Along each side of a pipe crawler, a row of spur gears shares one motor's drive among three axles. Design the gear that sits on an axle. Its neighbours in the row have 41 teeth of module 1.5, at a centre distance of 61.5 mm. The axle is 20 mm across, with a 6 x 6 x 12 key that stands 2.5 mm proud, and a collar that ends 37 mm from the crawler's middle plane. At 51 mm a bearing begins, whose inner ring is 27 mm across outside. The gear room has a radius of 33.5 mm and reaches from 36 to 46 mm; from there to the bearing there is a 42 mm bore. Peak torque is 18 N m, in grease. Yearly need: 1,200.

The centre distance gives 2 x 61.5 / 1.5 - 41 = 41 teeth again. At 18 N m the tooth force is 18 / 0.03075 = 585 N. An 8 mm face then sees about 125 MPa at the root, modest for case-hardened 16MnCr5, and it ends 1 mm short of the room's outer wall.

The blank is turned, drilled, broached and hobbed, then case-hardened and ground in the bore. A 29 mm hub carries the key beyond the teeth. Its last 0.9 mm is only 25 mm across, so it can touch nothing but the bearing's inner ring, and it stops 0.1 mm short of that. On the 6 mm straight part of the key the pressure is 1800 N / (6 x 2.5) = 120 MPa.

Eight 10 mm holes on a 20 mm radius lighten the web and leave nearly 4 mm of rim under the teeth.

The model, in build123d:

```python
"""Axle gear."""

from math import acos, cos, pi, radians, sin, tan
from build123d import *

SIDES = (-1, 1)
X, Y, Z = Vector(1, 0, 0), Vector(0, 1, 0), Vector(0, 0, 1)
PLAY = 0.1
AXLE_D = 20
SQUARE_L = 12
HUB_FACE = 85
HUB_Y = HUB_FACE - SQUARE_L
TRAIN_MODULE, TRAIN_TEETH, TRAIN_W, TRAIN_Y = 1.5, 41, 8, 36
TRAIN_HOLE_D = 10
TRAIN_HOLE_R = 20
AXLE_BEARING_Y = 51
TRAIN_BACKLASH = 0.09


def outline(*corners):
    """A polygon; a third number rounds that corner."""
    with BuildSketch() as sketch:
        with BuildLine():
            Polyline(*[c[:2] for c in corners], close=True)
        make_face()
        for c in corners:
            if len(c) > 2:
                fillet(sketch.vertices().sort_by_distance((c[0], c[1], 0))[0], c[2])
    face = sketch.sketch.face()
    return face if face.normal_at().Z > 0 else -face


def box(u0, u1, v0, v1, r=0):
    return outline(*[(u, v, r) if r else (u, v) for u, v in ((u0, v0), (u1, v0), (u1, v1), (u0, v1))])


def along_z(sketch, z0, z1, mode=Mode.ADD):
    """Extrudes a sketch in (x, y)."""
    extrude(Plane.XY.offset(z0) * sketch, z1 - z0, dir=Z, mode=mode)


def turn(section, axis=Axis.Z, mode=Mode.ADD):
    """Revolves a half section in (radius, place along the axis)."""
    way = axis.direction
    start = X if way != X else Y
    revolve(Plane(axis.position, x_dir=start, z_dir=start.cross(way)) * section, axis, mode=mode)


def steps(*lengths, bore=0, edge=0.3):
    """The half section of a shaft or sleeve from (diameter, from, to), with chamfered ends; a gap between two lengths is a cone."""
    (d0, start, _), (d1, _, end) = lengths[0], lengths[-1]
    skin = dict.fromkeys([(d / 2, z) for d, a, b in lengths for z in (a, b)][1:-1])
    return outline((bore / 2, start), (d0 / 2 - edge, start), (d0 / 2, start + edge), *skin, (d1 / 2, end - edge), (d1 / 2 - edge, end), (bore / 2, end))


def facing(point, way, x_dir=None):
    return Location(Plane(point, x_dir=x_dir, z_dir=way))


def hole(spots, way, d, depth):
    with Locations(*[facing(p, way) for p in spots]):
        Cylinder(d / 2, depth, align=(Align.CENTER, Align.CENTER, Align.MIN), mode=Mode.SUBTRACT)


def cone(spots, way, d, small):
    """A 90 degree countersink or lead-in from d down to the hole's size."""
    with Locations(*[facing(p, way) for p in spots]):
        Cone(d / 2, small / 2, (d - small) / 2, align=(Align.CENTER, Align.CENTER, Align.MIN), mode=Mode.SUBTRACT)


def polar(r, angle, about=(0, 0)):
    return about[0] + r * cos(radians(angle)), about[1] + r * sin(radians(angle))


def ring_of(r, count, first=0):
    return [polar(r, first + 360 * k / count) for k in range(count)]


def flank(module, teeth, backlash):
    """Radii from root to tip, each with half the tooth's angle there; 20 degree involute."""
    pitch_r = module * teeth / 2
    base_r, root_r, tip_r = pitch_r * cos(radians(20)), pitch_r - 1.25 * module, pitch_r + module
    involute = lambda r: tan(a := acos(min(base_r / r, 1))) - a
    low = max(base_r, root_r)
    return [(r, (pi * module / 2 - backlash) / (2 * pitch_r) + involute(pitch_r) - involute(r)) for r in (root_r, low, (low + tip_r) / 2, tip_r)]


def spur(module, teeth, backlash):
    """A gear's outline, with a tooth on +x."""
    root, low, middle, tip = flank(module, teeth, backlash)
    at = lambda point, s, k: Vector(point[0] * cos(2 * pi * k / teeth + s * point[1]), point[0] * sin(2 * pi * k / teeth + s * point[1]))
    edges = []
    for k in range(teeth):
        for s in SIDES:
            edges.append(Edge.make_three_point_arc(at(low, s, k), at(middle, s, k), at(tip, s, k)))
            if low[0] > root[0]:
                edges.append(Edge.make_line(at(root, s, k), at(low, s, k)))
        edges.append(Edge.make_three_point_arc(at(tip, -1, k), at(tip, 0, k), at(tip, 1, k)))
        edges.append(Edge.make_three_point_arc(at(root, 1, k), at(root, 0, k + 0.5), at(root, -1, k + 1)))
    return Face(Wire(edges))


def tip_d(module, teeth):
    return module * (teeth + 2)


GEAR_Y = TRAIN_Y + 1
AXLE_KEY = (6, 12, (GEAR_Y + AXLE_BEARING_Y) / 2, AXLE_D / 2 - 3.5)
KEYWAY_DEEP = {4: 1.8, 5: 2.3, 6: 2.8}
TRAIN_HOLES = ring_of(TRAIN_HOLE_R, 8, 22.5)
GEAR_RIM = (tip_d(TRAIN_MODULE, TRAIN_TEETH), GEAR_Y, GEAR_Y + TRAIN_W)


def cut_train_teeth():
    along_z(spur(TRAIN_MODULE, TRAIN_TEETH, TRAIN_BACKLASH), 0, HUB_Y, Mode.INTERSECT)
    hole([(x, y, GEAR_Y) for x, y in TRAIN_HOLES], Z, TRAIN_HOLE_D, TRAIN_W)


AXLE_HUB = (AXLE_D, (29, GEAR_RIM[2], AXLE_BEARING_Y - 1), (25, AXLE_BEARING_Y - 1, AXLE_BEARING_Y - PLAY))


def train_gear_blank(bore, *lengths, stock=0):
    with BuildPart() as blank:
        turn(steps(GEAR_RIM, *lengths, bore=bore - 2 * stock, edge=0.2))
        cone([(0, 0, GEAR_Y)], Z, bore + 0.8, bore - 2 * stock)
    return blank.part


def keyway(bore, width, start, end):
    along_z(box(0, bore / 2 + KEYWAY_DEEP[width], -width / 2, width / 2), start, end, Mode.SUBTRACT)


sizes = AXLE_HUB
key_sizes = AXLE_KEY

with BuildPart() as gear:
    add(train_gear_blank(*sizes))
    cut_train_teeth()
    keyway(sizes[0], key_sizes[0], TRAIN_Y, HUB_Y)

result = gear.part
```
